A courier three-wheeler needs a member that carries its steering head on the floor frame. Take the centre of its foot as datum. The foot stands on a level face made by a 60 mm wide backbone and a cross member. The head tube is 60 mm in diameter and leans back 25°; its rear flank is to be met 276 mm ahead of the datum and 441 mm above it. Flat plates will be welded along both sides of member and head tube. In a laden half-g stop the member bends by about 1.2 kN·m at the top and 0.9 kN·m at the foot. A horn hangs on its front face, 219 mm along it from the datum, on an M5 blind nut that needs a 7 mm hole. Yearly need: 200.

The two ends lie 520 mm apart on a line at 58° to the floor, so a straight tube does it. Its width should equal the head tube's 60 mm, because flat side plates then touch both.

A 60 × 60 × 3 mm box in S235 has a section modulus of about 11,700 mm³. The 1.2 kN·m at the top gives about 100 MPa, which leaves a factor of 2.3 for potholes.

Both ends are plain saw cuts. The foot is cut 32° off square to stand level on the frame. The top is cut 33° off square, parallel to the head tube. That flat cut touches the round tube only along a line, and the side plates carry the load across. The only hole is the 7 mm one for the blind nut, in the front wall.

The model, in build123d:

```python
"""Down tube. x runs up it from halfway along, so the datum, the centre of its foot, is at x = -260. Its front wall is on the -z side."""

import math
from collections import namedtuple
from build123d import *

Tube = namedtuple("Tube", "w h wall length start end", defaults=((0, 0), (0, 0)))  # box section along x; each end's mitre and bevel
Bore = namedtuple("Bore", "at along d depth kind", defaults=("plain",))  # a drilled hole: plain, tapped or reamed
PITCH = {4: 0.7, 5: 0.8, 6: 1, 8: 1.25, 10: 1.5, 12: 1.5}  # thread pitches; M12's is the fine one
WHEELBASE = 1650
TYRE_R = 236.5
FLOOR_Z = 255
SHEET = 1
SPINE = 60
SPINE_X = 1088
SPINE_SLOPE = 58
RIVET_NUT = (5, 7, 12)
HORN_AT = 200
RAKE = 25
FORK_OFFSET = 35
HEAD_D = 60


def sin(a):
    return math.sin(math.radians(a))


def cos(a):
    return math.cos(math.radians(a))


def tan(a):
    return math.tan(math.radians(a))


def pierced(face, *holes):
    with BuildSketch() as s:
        add(face)
        add(holes, mode=Mode.SUBTRACT)
    return s.sketch.face()


def pad(width, height, corner, x=0, y=0):
    with BuildSketch() as s:
        with Locations((x, y)):
            RectangleRounded(width, height, corner)
    return s.sketch.face()


def core(d):
    """The drill for a thread."""
    return round(d - PITCH[d] + 0.01, 1)


def bored(part, bores):
    with BuildPart() as p:
        add(part)
        for b in bores:
            for d, depth in [(b.d, b.depth), *([(core(b.d), b.depth + 2 * PITCH[b.d])] if b.kind == "tapped" else [])]:
                with BuildSketch(Plane(b.at, z_dir=b.along)):
                    Circle(d / 2)
                extrude(amount=depth, mode=Mode.SUBTRACT)
    return p.part


def box_section(w, h, wall, corner=None):
    corner = corner or 2 * wall
    return pierced(pad(w, h, corner), pad(w - 2 * wall, h - 2 * wall, corner - wall))


HEAD = Plane((WHEELBASE - FORK_OFFSET * cos(RAKE), 0, TYRE_R - FORK_OFFSET * sin(RAKE)), (cos(RAKE), 0, sin(RAKE)), (-sin(RAKE), 0, cos(RAKE)))
SPINE_FOOT = Vector(SPINE_X, 0, FLOOR_Z)
DOWN_TUBE = Tube(SPINE, SPINE, 3, ((HEAD.origin - SPINE_FOOT).dot(HEAD.x_dir) - HEAD_D / 2) / cos(SPINE_SLOPE - RAKE), (0, SPINE_SLOPE - 90), (0, SPINE_SLOPE - RAKE))
TOE_X = SPINE_X + (SPINE + SHEET) / 2 / sin(SPINE_SLOPE)
DOWN_TUBE_BORES = [Bore((HORN_AT + (TOE_X - SPINE_X) * cos(SPINE_SLOPE) - DOWN_TUBE.length / 2, 0, -SPINE / 2), (0, 0, 1), RIVET_NUT[1], 6)]
tube = DOWN_TUBE
bores = DOWN_TUBE_BORES

with BuildPart() as p:
    with BuildSketch(Plane.YZ):
        add(box_section(*tube[:3]))
    extrude(amount=tube.length / 2 + 60, both=True)
    for way, (mitre, bevel) in ((-1, tube.start), (1, tube.end)):
        split(bisect_by=Plane((way * tube.length / 2, 0, 0), z_dir=Vector(-1, tan(mitre), tan(bevel)) * way))

result = bored(p.part, bores)
```
